We need a foot that fixes one leg of a hand-operated sheet metal shear to a workshop floor. Customers use one M12 floor anchor per foot, with a 24 mm washer. Measured from the machine's centre plane toward the outside, the anchor is at 310 mm. The leg is a 40 x 20 mm steel tube, with its 40 mm side square to that direction. It comes down on the foot centred at 280 mm and leans 11° inward going up, so it covers 269.8 to 290.2 mm. The leg's length will follow from your foot's height.

The worst pull on an anchor comes when the operator hauls on the lever with 400 N at 1,270 mm above the floor. With the anchors 620 mm apart that gives 400 x 1,270 / 620 = 819 N upward; ignore the machine's weight. People walk past the feet. We need 1,200 a year.

The anchor has to sit outside the leg, where a drill and a spanner reach it, so the foot is a flat plate that runs out from under the tube. It is laser-cut from 6 mm S235, welded to the leg and painted.

The anchor's pull acts 19.8 mm from the leg's face. That bends the plate with 819 x 19.8 = 16,200 N mm, or 60 N/mm² across its 45 mm width. A 3 mm plate would see 240 N/mm², above its yield point.

The plate is 65 mm long. It leaves about 5 mm inside the leg and 2.5 mm on each side for the weld. Between the leg and the anchor's washer 7.8 mm stay free, so the weld there doesn't lift the washer. The hole is 14 mm, which gives an M12 anchor 1 mm all round. The two outer corners are rounded to 12 mm because shoes meet them; the inner ones have 4 mm.

The part in OpenSCAD (millimetres):

```openscad
// Foot. The origin is on the anchor's axis, at the floor; y runs inward, toward the machine's centre plane.

$fn = 96;

corner_r = 4;
foot_w = 45;
foot_t = 6;
foot_r = 12;
foot_in = 265;
foot_out = 330;
anchor_y = 310;
anchor_d = 14;  // for M12 floor anchors
eps = 0.01;

module outline() {
    difference() {
        hull()
            for (side = [-1, 1]) {
                translate([side * (foot_w / 2 - foot_r), anchor_y - foot_out + foot_r])
                    circle(r = foot_r);
                translate([side * (foot_w / 2 - corner_r), anchor_y - foot_in - corner_r])
                    circle(r = corner_r);
            }
        circle(d = anchor_d);
    }
}

linear_extrude(height = foot_t)
    outline();
```
